Inside a glass condenser, one coolant inlet has to feed two coils that stand one inside the other. This piece splits the flow. Datum: condenser axis, x and y in one level plane.
- Coil ends: tubes 8 mm outside and 6 mm inside, at (-15, 0) and (-28, 0), both open toward +y.
- Inlet: at 36.5 mm radius, in a direction 35 degrees from +y toward -x.
- The finished coil pack slides into a jacket of 75 mm bore.
- Where the feed crosses the outer coil, the next turn's underside is 5.3 mm above the plane.
- Water at 1 bar; autoclave at 121 °C; solvent vapour outside.
- All joints are permanent.
- 300 a year.

The coils are glass and the joints permanent, so the fork is borosilicate too, made from short tubes fused in the flame.

The main tube leaves the inner coil straight along +y for 21.4 mm. There it meets the inlet's line, since 15 / sin 35° puts the knee 26.2 mm from the axis, and a second tube runs from the knee to the inlet. A cross tube 7.5 mm outside branches off 6 mm from the coil ends and feeds a short closed stub, which turns the flow back into the outer coil. Each coil thus gets fresh water.

The tubes at the coil ends are 9 mm outside with a 6 mm bore, the same bore as the coils, so there is no step inside. The inlet tube is 9.4 mm, which passes 0.6 mm below the next turn. Everything stays within the 37.5 mm radius, so the pack still slides in.

The model, in build123d:

```python
"""Coolant fork. z runs up the condenser axis, and the level plane of the coil ends and the inlet lies at z = 34 (COIL_Z)."""

from math import cos, hypot, radians, sin, tan
from build123d import *

def on(radius, angle, z=0):
    """The point of a circle about (0, z), so many degrees above its equator."""
    return radius * cos(radians(angle)), z + radius * sin(radians(angle))


JACKET_R = 40
JACKET_WALL = 2.5
JACKET_BORE = JACKET_R - JACKET_WALL
COIL_RS = (28, 15)
COIL_Z = 34
VACUUM_Z = 259
INLET_TURN, OUTLET_TURN, TAIL_END = 35, -18, JACKET_BORE - 1  # the coils are finished with their tails, which are then ring-sealed to the wall from outside


def arcs(points):
    """The profile with each rounded corner worked out as an arc."""
    out = []
    for i, p in enumerate(points):
        if len(p) != 3:
            out.append(p)
            continue
        corner = Vector(p[:2])
        a, b = [(Vector(q[:2]) - corner).normalized() for q in (points[i - 1], points[(i + 1) % len(points)])]
        half = radians(a.get_angle(b)) / 2
        start, end = corner + a * p[2] / tan(half), corner + b * p[2] / tan(half)
        mid = corner + (a + b).normalized() * p[2] * (1 / sin(half) - 1)
        out += [(start.X, start.Y), (end.X, end.Y, mid.X, mid.Y)]
    return out


def path(points, close=False):
    points = arcs(points)
    pairs = zip(points, points[1:] + [points[0][:2]] * close)
    return Wire([Edge.make_three_point_arc(a[:2], b[2:], b[:2]) if len(b) == 4 else Edge.make_line(a[:2], b) for a, b in pairs if hypot(a[0] - b[0], a[1] - b[1]) > 1e-6])


def outline(points):
    face = Face(path(points, close=True))
    return face if face.normal_at().Z > 0 else -face


def turned(section):
    with BuildPart() as body:
        with BuildSketch(Plane.XZ):
            add(section if isinstance(section, Face) else outline(section))
        revolve(axis=Axis.Z)
    return body.part


def solid(points):
    """A profile turned about z and filled to the axis."""
    return turned([(0, points[0][1]), *points, (0, points[-1][1])])


def facing(at, way):
    return Location(Plane(at, z_dir=way))


def pipe(d, z0, z1, wall=1.5):
    return [(d / 2, z0), (d / 2, z1)], [(d / 2 - wall, z0 - 0.1), (d / 2 - wall, z1 + 0.1)]


def blind_pipe(d, length, wall=1.5):
    """A glass tube that is closed round about z = 0."""
    return tuple([(0, -r), (r, 0, *on(r, -45)), (r, z)] for r, z in ((d / 2, length), (d / 2 - wall, length + 0.1)))


def blown(*tubes):
    """Glass of several (place, profiles) that open into each other."""
    with BuildPart() as glass:
        for place, (outer, _) in tubes:
            add(place * solid(outer))
        for place, (_, inner) in tubes:
            add(place * solid(inner), mode=Mode.SUBTRACT)
    return glass.part


REARWARD = Location(Plane((0, 0, 0), x_dir=(0, 0, -1), z_dir=(0, 1, 0)))
PORTS = WATER_IN, WATER_OUT, VACUUM = [Pos(0, 0, z) * Rot(0, 0, a) * REARWARD for z, a in ((COIL_Z, INLET_TURN), (COIL_Z - 4, OUTLET_TURN), (VACUUM_Z, 0))]
KNEE = COIL_RS[1] / sin(radians(INLET_TURN))
FORK_TUBES = [(Pos(-COIL_RS[1], 0, COIL_Z) * REARWARD, pipe(9, 0, KNEE * cos(radians(INLET_TURN)))), (WATER_IN * Pos(0, 0, KNEE), blind_pipe(9.4, TAIL_END - KNEE)),
              (facing((-COIL_RS[1], 6, COIL_Z), (-1, 0, 0)), pipe(7.5, 0, COIL_RS[0] - COIL_RS[1], 1.2)), (Pos(-COIL_RS[0], 9, COIL_Z) * Rot(90, 0, 0), blind_pipe(9, 9))]

result = blown(*FORK_TUBES)
```
